In a robot's wrist, two 70 mm cast barrels meet at a right angle, one pointing toward −y and the other toward +z from the point where their axes cross, and the outer corner is left open for a screwdriver and for plugging in a drive board. Design the piece that closes this corner and continues the barrels' skin: seen from the side, the opening's edge runs through (y, z) = (−35, −50), (−35, −4.5), (4.5, −4.5), (4.5, 36.5) and (50, 36.5), with corner radii of 14, 4 and 14 mm, and it is sealed by a 1.2 mm foam strip that wants pressing by a third. Two round collars of the casting, in line with the barrels, stand into the opening under the skin: one 64.8 mm across that ends at y = −31.5, and one 64 mm across that reaches down to z = 20.5. Two M2.5 threads at x = ±19, y = −25.5, z = −21 face outward, midway between +y and −z; the board's plugs reach down to z = −23, the robot is rated IP54, and 1,500 are made yearly.

Every side of the stepped edge has to press on its foam, yet there are only two screws. Their 45° direction solves this: drawn in that way, the cover closes on the edges that face y and on those that face z alike. The same direction serves as the mould's pull, so the bosses and their screw bores need no slides.

The piece is injection moulded in ABS with a 2.2 mm wall, which clears the casting's collars by 0.4 mm at the −y end and 0.8 mm at the +z end. Its rim keeps 0.8 mm off the casting, which presses the 1.2 mm foam by a third, and the two bosses bear hard on the threaded faces. Each has a 2.2 mm floor under the screw head and a tapered bore that opens through the skin.

The inside lies at about z = −33, which leaves 10 mm below the plugs. Five flutes, 0.8 mm deep, cross the rounded corner and leave 1.4 mm of wall.

The part in CadQuery (millimetres):

```python
"""Wrist 1 cover."""

import math
import cadquery as cq

WRIST_D = 70
STOCK = 1.5  # on cast faces that are machined
WRIST_COVER_WALL = 2.2
GASKET_GAP = 0.8
COVER_SCREW, COVER_BOSS_D, COVER_BORE, COVER_FLOOR = 2.5, 8.2, 5.2, 2.2
WRIST_SCREW = (19, -25.5, -21)  # where the boss of the first wrist's cover bears, on both sides
FLUTE_ANGLES = (-38, -19, 0, 19, 38)
CLEARANCE = {2: 2.4, 2.5: 2.9, 3: 3.4, 4: 4.5, 5: 5.5}
WRIST_REACH = (78 + STOCK, 56.5 + STOCK)  # from the elbow's corner to the ends of its barrels
OUTER_LEG, SIDE_LEG = 28, 8  # bend radii along the outer crest and the side
BOSS_H = 26


def slope(angle):
    return math.tan(math.radians(angle))


def rib(side, crest, r):
    """A half ellipse across the tube, closed between its sides. side and crest: (y, z)."""
    centre = cq.Vector(0, *side)
    rise = cq.Vector(0, *crest) - centre
    plane = cq.Plane(centre, rise, rise.cross(cq.Vector(1, 0, 0)))
    edges = [
        cq.Edge.makeEllipse(rise.Length, r, angle1=-90, angle2=0),
        cq.Edge.makeEllipse(rise.Length, r, angle1=0, angle2=90),
        cq.Edge.makeLine(cq.Vector(0, r, 0), cq.Vector(0, -r, 0)),
    ]
    return cq.Wire.assembleEdges(edges).moved(plane.location)


def wrist_tube(wall=0):
    """The outer half of two barrels that meet square at the origin."""
    r, leg = WRIST_D / 2 - wall, OUTER_LEG - wall
    back, front = (v + (1 if wall else 0) for v in WRIST_REACH)
    bend = []
    for n in range(13):
        s, c = math.sin(math.pi / 24 * n), math.cos(math.pi / 24 * n)
        side = (SIDE_LEG * (s - 1), SIDE_LEG * (1 - c))
        crest = (r - leg + leg * s, leg - r - leg * c)
        bend.append(rib(side, crest, r))
    first = cq.Solid.makeLoft([rib((-back, 0), (-back, -r), r), bend[0]], True)
    second = cq.Solid.makeLoft([bend[-1], rib((0, front), (r, front), r)], True)
    return (
        cq.Workplane(obj=cq.Solid.makeLoft(bend))
        .union(cq.Workplane(obj=first), tol=1e-4)
        .union(cq.Workplane(obj=second), tol=1e-4)
    )


def on_tube(angle, k):
    """Point and outward normal at an angle from the outer crest, k steps along; each straight and the bend have 60."""
    r = WRIST_D / 2
    across, up = math.sin(math.radians(angle)), math.cos(math.radians(angle))
    leg = SIDE_LEG + (OUTER_LEG - SIDE_LEG) * up
    corner = r * up
    v = k / 60
    if v < 1:
        turn = 0
        y, z = -WRIST_REACH[0] + (corner - leg + WRIST_REACH[0]) * v, -corner
    elif v < 2:
        turn = math.pi / 4 + 2 * math.atan((2 * v - 3) * slope(22.5))
        y, z = corner - leg + leg * math.sin(turn), leg - corner - leg * math.cos(turn)
    else:
        turn = math.pi / 2
        y, z = corner, leg - corner + (WRIST_REACH[1] - leg + corner) * (v - 2)
    s, c = math.sin(turn), math.cos(turn)
    lean = OUTER_LEG - SIDE_LEG + (r - OUTER_LEG + SIDE_LEG) * (s + c)
    return cq.Vector(r * across, y, z), cq.Vector(across * lean, corner * s, -corner * c).normalized()


def flute(angle, radius, depth, fullness):
    """Cutter for a lens-shaped flute along the outer crest."""
    points = [on_tube(angle, k)[0] for k in range(180)]
    first = next(k for k, p in enumerate(points) if p.y > -15)
    last = next(k for k, p in enumerate(points) if k > first and p.z > 32.001)
    run = [0]
    for a, b in zip(points[first:last], points[first + 1 : last + 1]):
        run.append(run[-1] + (b - a).Length)
    circles = []
    for n in range(15):
        k = max(i for i, s in enumerate(run[:-1]) if s <= run[-1] * n / 14)
        part = (run[-1] * n / 14 - run[k]) / (run[k + 1] - run[k])
        along = points[first + k + 1] - points[first + k]
        normal = on_tube(angle, first + k + part)[1]
        sunk = (depth + 0.3) * (1 - abs(n / 7 - 1) ** fullness) - 0.3
        centre = points[first + k] + along * part + normal * (radius - sunk)
        plane = cq.Plane(centre, normal, along - normal * along.dot(normal))
        circle = cq.Wire.makeCircle(radius, cq.Vector(0, 0, 0), cq.Vector(0, 0, 1))
        circles.append(circle.moved(plane.location))
    return cq.Workplane(obj=cq.Solid.makeLoft(circles))


def turned(profile):
    """A solid turned about Z, from (diameter, z) rows."""
    return (
        cq.Workplane("XZ")
        .polyline([(d / 2, z) for d, z in profile])
        .close()
        .revolve(360, (0, 0, 0), (0, 1, 0))
        .val()
    )


# All that lies on the cover's side of its edge
region = (
    cq.Workplane("YZ")
    .moveTo(-35 + GASKET_GAP, -50)
    .vLineTo(-4.5 - 14)
    .tangentArcPoint((14 - GASKET_GAP, 14 - GASKET_GAP))
    .hLineTo(4.5 - 4)
    .tangentArcPoint((4 + GASKET_GAP, 4 + GASKET_GAP))
    .vLineTo(36.5 - 14)
    .tangentArcPoint((14 - GASKET_GAP, 14 - GASKET_GAP))
    .hLineTo(50)
    .vLineTo(-50)
    .close()
    .extrude(50, both=True)
)

outside = wrist_tube()
for angle in FLUTE_ANGLES:
    outside = outside.cut(flute(angle, 12, 0.8, 2.5))

boss_d = COVER_BOSS_D - 0.6
boss = turned([(0, 0), (boss_d, 0), (boss_d + 2 * slope(0.7) * BOSS_H, BOSS_H), (0, BOSS_H)])
hole, bore = CLEARANCE[COVER_SCREW], COVER_BORE - 0.3
pin = turned([
    (0, 0),
    (hole, 0),
    (hole + 0.1, COVER_FLOOR),
    (bore, COVER_FLOOR),
    (bore + 2 * slope(0.6) * BOSS_H, BOSS_H),
    (0, BOSS_H),
])
lugs = [
    cq.Plane((side * WRIST_SCREW[0], *WRIST_SCREW[1:]), (1, 0, 0), (0, 1, -1)).location
    for side in (1, -1)
]

hollow = wrist_tube(WRIST_COVER_WALL)
for lug in lugs:
    hollow = hollow.cut(cq.Workplane(obj=boss.moved(lug)))

result = region.intersect(outside).cut(hollow)
for lug in lugs:
    result = result.cut(cq.Workplane(obj=pin.moved(lug)))
```
